The audience sees this piece first: the face of a life-size robot dealer.

Datum: the nod axis; x to the rear, z up.
- It meets the back of the head at the plane x = 0. Half widths there are 55 mm at z = -50, 62 at 0, 75 at 75, 69 at 125 and 45 at 160, closing at 174.5.
- Three 2.9 mm screws come from behind, at z = 140 in the middle and at z = 46, 52 mm to each side. They reach 10 mm ahead of the plane.
- The head nods 25 degrees either way. A fixed plate lies 103 mm below the axis, and the chin must stay 25 mm above it.
- The nod actuator, 57 mm across, lies along the axis inside.
- Features must read from the stalls, and the eyes must look dark.
- One a year, indoors, handled only for service.

A single face with free curves is printed, in tough white resin, crown up. No mould would pay for one.

The chin sets the lower edge. It ends 50 mm below the axis and 77 mm ahead of it, so at full nod it drops to 77 sin 25° + 50 cos 25° = 78 mm, and 25 mm remain to the plate.

The relief is strong, so that stage light throws shadows: the nose stands out 24 mm, and the eye sockets sink about 5 round the lids. The inside follows the hollows but not the bumps. The shell therefore keeps its wall of about 3 mm behind the sockets, while the nose is solid. Each pupil is a 6 mm hole into the inside, which is painted black.

Three posts, 12 mm across, stand behind the face and merge into it. Their 2.3 mm pilot holes run 11 mm deep, and the screws cut their own thread there.

The part in CadQuery (millimetres):

```python
"""Mask."""

import math
import cadquery as cq

WALL = 2.4
POST_D = 12
WELL_FLOOR = 3
MASK_ROWS = [(-50, 76, 27, 2.1, 28), (-36, 85, 40, 2.2, 17), (-15, 87, 53, 2.2, 8), (10, 90, 63, 2.2, 2), (40, 90, 71, 2.3, 0), (70, 88, 75, 2.4, 0), (100, 88, 74, 2.5, 0),
             (125, 83, 69, 2.4, 0), (145, 70, 59, 2.3, 0), (160, 52, 45, 2.2, 0), (170, 30, 27, 2, 0), (174.5, 9, 8, 2, 0)]
FACE = {"nose": (0, 50, 11, 30, 8, 24), "nostril": (14, 46, 7, 8, 5, 8), "bridge": (0, 92, 8, 16, 20, 5), "brow": (33, 110, 25, 12, 6, 5), "eye socket": (34, 92, 22, 12, 13, -10), "eyelid": (37, 92, 14, 6, 6, 7),
        "cheekbone": (48, 62, 18, 14, 22, 5), "fold": (28, 28, 6, 14, 14, -2.5), "upper lip": (0, 18, 22, 10, 5, 6), "mouth": (0, 11, 26, 3.5, 3.5, -2), "lower lip": (0, 3, 19, 5, 7, 6), "dimple": (0, -10, 20, 6, 6, -2), "chin": (0, -31, 21, 13, 13, 6)}
EYE_Y, EYE_Z, EYE_D = 37, 92, 6
MASK_SCREWS = [(0, 140), (-52, 46), (52, 46)]


def sin(degrees):
    return math.sin(math.radians(degrees))


def cos(degrees):
    return math.cos(math.radians(degrees))


def drill(places, d, head, depth, start=0):
    """Drills along -x at each (y, z) place, from start to depth below the screw head's x, ending in the drill's point."""
    profile = [(head - start, 0), (head - start, d / 2), (head - depth, d / 2), (head - depth - 0.3 * d, 0)]
    tool = cq.Workplane("XY").polyline(profile).close().revolve(360, (0, 0), (1, 0)).val()
    return cq.Workplane("XY").newObject([tool.translate(cq.Vector(0, y, z)) for y, z in places]).combine()


def blend(rows, count):
    """Rows at even steps, on curves that pass through the given ones and never overshoot them."""
    steps = [math.hypot(b[0] - a[0], max(abs(b[1] - a[1]), abs(b[2] - a[2]))) for a, b in zip(rows, rows[1:])]
    rates = [[(v - u) / h for u, v in zip(a, b)] for a, b, h in zip(rows, rows[1:], steps)]
    slopes = [rates[0], *([2 * p * q / (p + q) if p * q > 0 else 0 for p, q in zip(a, b)] for a, b in zip(rates, rates[1:])), rates[-1]]
    run, out = [sum(steps[:i]) for i in range(len(steps) + 1)], []
    for i in range(count):
        s = i * run[-1] / (count - 1)
        k = min(sum(r <= s for r in run) - 1, len(steps) - 1)
        t, h = (s - run[k]) / steps[k], steps[k]
        out.append([(1 + 2 * t) * (1 - t) ** 2 * a + t * (1 - t) ** 2 * h * p + t * t * (3 - 2 * t) * b + t * t * (t - 1) * h * q for a, b, p, q in zip(rows[k], rows[k + 1], slopes[k], slopes[k + 1])])
    return out


def oval(a, b, fullness, angle):
    """The point of a full ellipse with half axes a and b, at that angle round it."""
    r = (abs(cos(angle)) ** fullness + abs(sin(angle)) ** fullness) ** (-1 / fullness)
    return a * r * cos(angle), b * r * sin(angle)


def arch(points):
    """A spline through the points, closed by a straight line."""
    points = [cq.Vector(*p) for p in points]
    return cq.Wire.assembleEdges([cq.Edge.makeSpline(points, parameters=list(range(len(points)))), cq.Edge.makeLine(points[-1], points[0])])


def relief(y, z):
    """How far the face's features stand out from the plain head."""
    return sum(height * math.exp(-((y - at) / wide) ** 2 - ((z - level) / (up if z > level else down)) ** 2) for middle, level, wide, up, down, height in FACE.values() for at in {-middle, middle})


def hollowed(rows, wall):
    """The rows of the room in a head shell: open below, and stopping short of the crown."""
    if not wall:
        return rows
    inner = [(z - wall * min(1, max(0, (z - 100) / 60)), depth - wall * 1.2, w - wall * 1.1, *rest) for z, depth, w, *rest in rows]
    return [(inner[0][0] - 0.5, *inner[0][1:]), *inner[1:]]


def mask_body(wall=0):
    """The front of the head; with wall, the room in it, which follows the hollows of the face and runs past the rim."""
    sections, across = [], 12 if wall else 22
    for z, depth, w, n, flare in blend(hollowed(MASK_ROWS, wall), 30 if wall else 72):
        points = []
        for k in range(-across, across + 1):
            t = k / across
            x, y = oval(depth, w, n, 90 * t * (0.55 + 0.45 * t * t))
            out = relief(y, z) * min(1, x / 40)
            x += min(out, 0) * 1.2 if wall else out
            points.append((-x if abs(k) < across else 0.8 * bool(wall), y + flare * t ** 5, z))
        sections.append(arch(points))
    return cq.Solid.makeLoft(sections)


skin = cq.Workplane(obj=mask_body(WALL / 2))
posts = cq.Workplane("YZ").pushPoints(MASK_SCREWS).circle(POST_D / 2).extrude(-100).intersect(skin)
eyes = cq.Workplane("YZ", origin=(-40, 0, 0)).pushPoints([(s * EYE_Y, EYE_Z) for s in (-1, 1)]).circle(EYE_D / 2).extrude(-70)

result = (
    cq.Workplane(obj=mask_body())
    .cut(cq.Workplane(obj=mask_body(WALL + 0.6)))
    .union(posts)
    .cut(drill(MASK_SCREWS, 2.3, WELL_FLOOR + 3, 17, start=5))
    .cut(eyes)
)
```
